- Holds the moving end of a cable chain on a vertical ram that travels 1,475 mm at up to 295 mm/s.
- Datum: the pin of the chain's last link, 60 mm behind the ram's flat rear face. The chain comes down to it from above.
- The chain's steel end bracket is 4 mm thick and 55 mm wide. It runs from 10 mm above the pin to 40 mm below, with two M5 threads 28 mm below the pin, 10 mm either side of it.
- The bracket's screwing face is upright, at right angles to the ram's rear face and 5 mm right of the ram's middle.
- A rack's support on the same rear face ends 22.5 mm left of the middle. It stands 25 mm off the face.
- The ram carries the lug past a fixed pinion guard. From 37 mm behind the rear face on, this guard reaches to 18 mm left of the middle.
- Load: chain and hoses, about 50 N in any direction.
- Dusty air. 60 a year.

The bracket needs a flat face that stands out from the ram, so a plain plate welded on edge does the job: S235, laser cut, 85 x 50 x 12 mm. Its two holes are drilled, as they are narrower than half the plate's thickness. It starts at the ram's rear face and ends 25 mm beyond the chain's centreline, past both screws.

Its upper edge lies 3 mm below the last link's pin. The two 5.5 mm holes lie at mid-height, 25 mm from the upper and lower edges.

The bracket has the threads, so M5 x 16 screws come through the plate from the other side: 12 mm of plate and 4 mm of bracket. On that side 15.5 mm remain to the rack's support, which ends short of the screws. The pinion guard comes closer: it passes 11 mm from the plate, which leaves 8 mm over low screw heads of 2.75 mm.

Strength is no issue. A sideways 50 N on a 60 mm arm gives 3,000 / 1,200 mm³ = 2.5 MPa at the weld.

CAD program (CadQuery, mm):

```python
"""Chain lug. The origin is on the face that meets the chain's bracket, level with the last link's pin; x points up, y to the back, away from the ram, and z to the left."""

import cadquery as cq


def grid(dx, dy, x=0, y=0):
    """The corners of a rectangle dx by dy about (x, y)."""
    return [(x + a * dx / 2, y + b * dy / 2) for a in (-1, 1) for b in (-1, 1)]


PLATE_T = 19.5  # of the plates beside the ram at their milled seats, not of this lug
Z_SEAT = (30, 9.5)
RAIL_25 = dict(w=23, h=22, waist=16.6, pitch=60, hole=7, head=11, sink=9, top=36, gap=5.5, wide=70, body=47, flange=14, long=84, steel=58, holes=grid(45, 57), thread=8)
BOARD_W = 1220
RAM = 140
RAM_X = 1265
RAM_Y = BOARD_W / 2
RAM_REACH = RAM / 2 + Z_SEAT[1] + RAIL_25["top"]
CHEEK_X = (RAM_X - 126 - PLATE_T, RAM_X + RAM_REACH)  # milled seats on the left of the two plates beside the ram
Z_CHAIN = dict(radius=63, high=25, wide=50, bend=5, fixed=8, moving=13)  # links in the bend and in each leg
Z_CHAIN_AT = (CHEEK_X[1] + PLATE_T, RAM_Y + 130, 2320)
CHAIN_SCREWS = [(-28, -10), (-28, 10)]
CHAIN_LUG_T = 12

y = (RAM_Y + RAM / 2 - Z_CHAIN_AT[1], Z_CHAIN["wide"] / 2)

result = (
    cq.Workplane("XY")
    .moveTo(CHAIN_SCREWS[0][0], sum(y) / 2)
    .rect(50, y[1] - y[0])
    .pushPoints(CHAIN_SCREWS)
    .circle(5.5 / 2)
    .extrude(CHAIN_LUG_T)
)
```
